We need the beam that ties a drone's two side rails together and carries the arms' bending from one side to the other: 303 N m at peak thrust, about the fore-and-aft axis.

Datum: the beam's middle, x across, y aft, z up. It butts on the rails' outer walls at x = ±206, in a rail that is 70 mm high outside and 64 mm inside. Through each wall come two M8 screws from the arm fork, at (y, z) = (4.8, -22.5) and (-4.8, 22.5), reaching 19 mm into the beam.

Looms cross it fore and aft at x = ±150 and need 32 mm. M3 screws at y = 0 hold the covers from below, at x = ±41 and ±120, and a deck or the battery socket from above, at x = ±41.

At the rear the battery stands 21 mm ahead of the datum and a bulkhead 20 mm behind it. Both stations take the same part, 800 a year. Spray and wash water reach it.

All the M8 screws enter along the beam, so an extrusion can carry their holes for its whole length. I draw a closed 6061 section, 63 x 30 mm, with 2 mm flanges, 1.5 mm webs and two 11.5 mm screw ports. The ports are tapped 24 mm deep at each end, so no brackets or nuts are needed.

Each port hangs from its flange on a 5 mm rib. The rib lies on the centre line, where the M3 screws come, and gives them 5 mm of thread that a 2 mm flange could not. Both flanges are drilled alike, so the upper holes at x = ±120 stay empty.

The ports also stand far from the middle and help in bending. At the 32 mm loom holes the section modulus is about 7,100 mm³ without the ribs, so 303 N m gives 43 MPa.

Sawn to 412 mm, the ends bear squarely on the rails. The loom holes are milled through both webs at mid-height, where bending stress is lowest.

The rails' walls shut the beam's ends and the loom holes begin 13.5 mm above its floor, so without a drain, water that gets in would stand that deep. Each flange therefore has two 4 mm holes at x = 0, y = ±7, one on each side of its rib. The beam fits either way up, so holes in one flange alone could end up on top. At the rear the cover's rim runs under the beam from y = -9.2 to -11.2, and the holes stay just clear of it. They leave a section modulus of about 6,450 mm³ without the ribs, so 303 N m gives 47 MPa there.

The model, in CadQuery:

```python
"""Cross member."""

import math

import cadquery as cq

SIDES = (-1, 1)
PITCH = {3: 0.5, 4: 0.7, 5: 0.8, 6: 1, 8: 1.25, 12: 1.75}
RAIL_X = 208
RAIL_WEB = 2
CROSS_H, CROSS_W, CROSS_FLANGE, CROSS_WEB, CROSS_BOSS_D, CROSS_RIB, CROSS_THREAD = 63, 30, 2, 1.5, 11.5, 5, 24
CROSS_SCREWS_X, SOCKET_SCREWS_X, CROSS_TAP, PORT_X, PORT_D = (-120, 120), (-41, 41), 5, 150, 32
CROSS_DRAINS_Y, CROSS_DRAIN_D = (-7, 7), 4
HINGE_LEAN = 12
FORK_BOLTS = [(0, -23), (0, 23)]


def tapped(d, depth):
    """The room of a blind thread from z = 0 down, over its core hole."""
    core = d - PITCH[d]
    bottom = depth + 3 * PITCH[d]
    return (
        cq.Workplane("XZ")
        .polyline([
            (0, 0),
            (d / 2, 0),
            (d / 2, -depth),
            (core / 2, -depth),
            (core / 2, -bottom),
            (0, -bottom - 0.3 * core),
        ])
        .close()
        .revolve(360, (0, 0, 0), (0, 1, 0))
    )


CROSS_HALF = RAIL_X - RAIL_WEB
lean = math.radians(HINGE_LEAN)
SCREW_PORTS = [
    (y * math.cos(lean) - z * math.sin(lean), y * math.sin(lean) + z * math.cos(lean))
    for y, z in FORK_BOLTS
]

clear = CROSS_H / 2 - CROSS_FLANGE
member = (
    cq.Workplane("YZ")
    .rect(CROSS_W, CROSS_H)
    .rect(CROSS_W - 2 * CROSS_WEB, 2 * clear)
    .extrude(CROSS_HALF, both=True)
)

# two screw ports take the forks' screws; each hangs on a rib, which the small screws go into
for s, (y, z) in zip(SIDES, SCREW_PORTS):
    rib = (
        cq.Workplane("YZ")
        .center(0, (s * clear + z + s) / 2)
        .rect(CROSS_RIB, abs(s * clear - z - s))
        .extrude(CROSS_HALF, both=True)
    )
    boss = cq.Workplane("YZ").center(y, z).circle(CROSS_BOSS_D / 2).extrude(CROSS_HALF, both=True)
    member = member.union(rib.union(boss))
member = member.cut(
    cq.Workplane("YZ").pushPoints(SCREW_PORTS).circle(3.4).extrude(CROSS_HALF, both=True)
)

member = member.cut(
    cq.Workplane("XZ")
    .pushPoints([(s * PORT_X, 0) for s in SIDES])
    .circle(PORT_D / 2)
    .extrude(CROSS_W, both=True)
)

for s in SIDES:
    member = member.cut(
        cq.Workplane("YZ", origin=(s * CROSS_HALF, 0, 0))
        .pushPoints(SCREW_PORTS)
        .circle(8 / 2)
        .extrude(-s * CROSS_THREAD)
    )
    # a drain on each side of the rib, in both flanges, as the beam fits either way up
    member = member.cut(
        cq.Workplane("XY", origin=(0, 0, s * CROSS_H / 2))
        .pushPoints([(0, y) for y in CROSS_DRAINS_Y])
        .circle(CROSS_DRAIN_D / 2)
        .extrude(-s * (CROSS_FLANGE + 1))
    )

tap = tapped(3, CROSS_TAP).translate((0, 0, CROSS_H / 2))
for x in CROSS_SCREWS_X + SOCKET_SCREWS_X:
    member = member.cut(tap.translate((x, 0, 0)))
    member = member.cut(tap.mirror("XY").translate((x, 0, 0)))

result = member
```
